Design the streamlined front of an underwater motor. It doesn't turn. It covers the shaft's end and lets sea water into the motor, which is cooled and lubricated by it.

Positions are from the motor base's front face on the axis, z forward, y up. The base is 60 mm across. It has pilot holes for two 3.5 x 19 tapping screws at x = ±21, 14 mm deep, and five 5 mm water holes at radius 20, at 45, 135, 235, 270 and 305 degrees from +x. The turning shaft, with its collar and rings, reaches z = 16 and radius 12. A 12 mm motor lead comes down from above at z = 30, bends aft, and enters the base at y = 20. A fixed fin stands 58 mm ahead.

Make 8 a year; ice and weed drift by.

Half an ellipsoid, 60 mm across and 48 mm long, splits the flow and stops 10 mm short of the fin. I print it solid in PETG on its base and paint it with epoxy.

Every hollow is shaped to print without supports. The room for shaft and collar is 28 mm across and 17 mm deep, 2 mm clear of the rings, and ends in a cone instead of a flat ceiling. The lead's way is a slot 14 mm wide, open at the top, with a pitched roof. The cone can therefore be fitted from ahead with the lead in place, before the motor is set behind the fin.

Five 5 mm channels line up with the base's water holes. From z = 26 they open outward as slots, before they would break through the curved skin in feather edges.

The screw heads sit at z = 6 in slots open to the side. That leaves 13 mm of each screw in the base.

CAD program (build123d, mm):

```python
"""Nose cone."""

import math
from build123d import *

SIDES = (-1, 1)  # starboard, port
DOWN = (Align.CENTER, Align.CENTER, Align.MAX)
CUT = Mode.SUBTRACT


def cos(angle):
    return math.cos(math.radians(angle))


def sin(angle):
    return math.sin(math.radians(angle))


HUB_R = 30
INLET_D = 5
INLET_R = 20
MOUTH_Z = (26, 31)
SHAFT_NOSE = 16
CONE_L = 48
CONE_SCREW = 21
CONE_SEAT = 6
MOTOR_LEAD_D = 12
LEAD_X = 30


def bore(d, depth):
    """A flat-bottomed hole, down from the current places."""
    Cylinder(d / 2, depth, align=DOWN, mode=CUT)


CONE_SCREWS = [(side * CONE_SCREW, 0) for side in SIDES]
INLETS = [(INLET_R * cos(angle), INLET_R * sin(angle)) for angle in (45, 135, 235, 270, 305)]  # water passes nose cone, base, stator, bell, hub and tail cone


def mouths(holes, d, z):
    """Slots that open the holes of a cone outward, so that they leave no feather edge."""
    with BuildSketch(Plane.XY.offset(z)) as slots:
        with Locations([Rot(0, 0, math.degrees(math.atan2(y, x))) * Pos(math.hypot(x, y) + HUB_R / 2, 0) for x, y in holes]):
            SlotCenterToCenter(HUB_R, d + 1)
    return slots.sketch


with BuildPart() as part:
    with BuildSketch(Plane.XZ):
        Ellipse(HUB_R, CONE_L)
        Rectangle(HUB_R + 1, CONE_L + 1, align=Align.MIN, mode=Mode.INTERSECT)
        Polygon((0, 0), (14, 0), (14, SHAFT_NOSE + 1), (0, SHAFT_NOSE + 17), align=None, mode=CUT)
    revolve(axis=Axis.Z)
    with BuildSketch(Plane.XZ):
        half = MOTOR_LEAD_D / 2 + 1
        Polygon((-half, 0), (half, 0), (half, LEAD_X + 3), (0, LEAD_X + 11), (-half, LEAD_X + 3), align=None)
    extrude(amount=-HUB_R, mode=CUT)  # the lead's way
    with Locations([(x, y, CONE_L) for x, y in INLETS]):
        bore(INLET_D, CONE_L)
    extrude(mouths(INLETS, INLET_D, MOUTH_Z[0]), amount=CONE_L, mode=CUT)
    with Locations([(x, y, CONE_L) for x, y in CONE_SCREWS]):
        bore(4, CONE_L)
    with BuildSketch(Plane.XY.offset(CONE_SEAT)):
        with Locations([(side * HUB_R, 0) for side in SIDES]):
            SlotCenterToCenter(2 * (HUB_R - CONE_SCREW), 8)
    extrude(amount=CONE_L, mode=CUT)

result = part.part
```
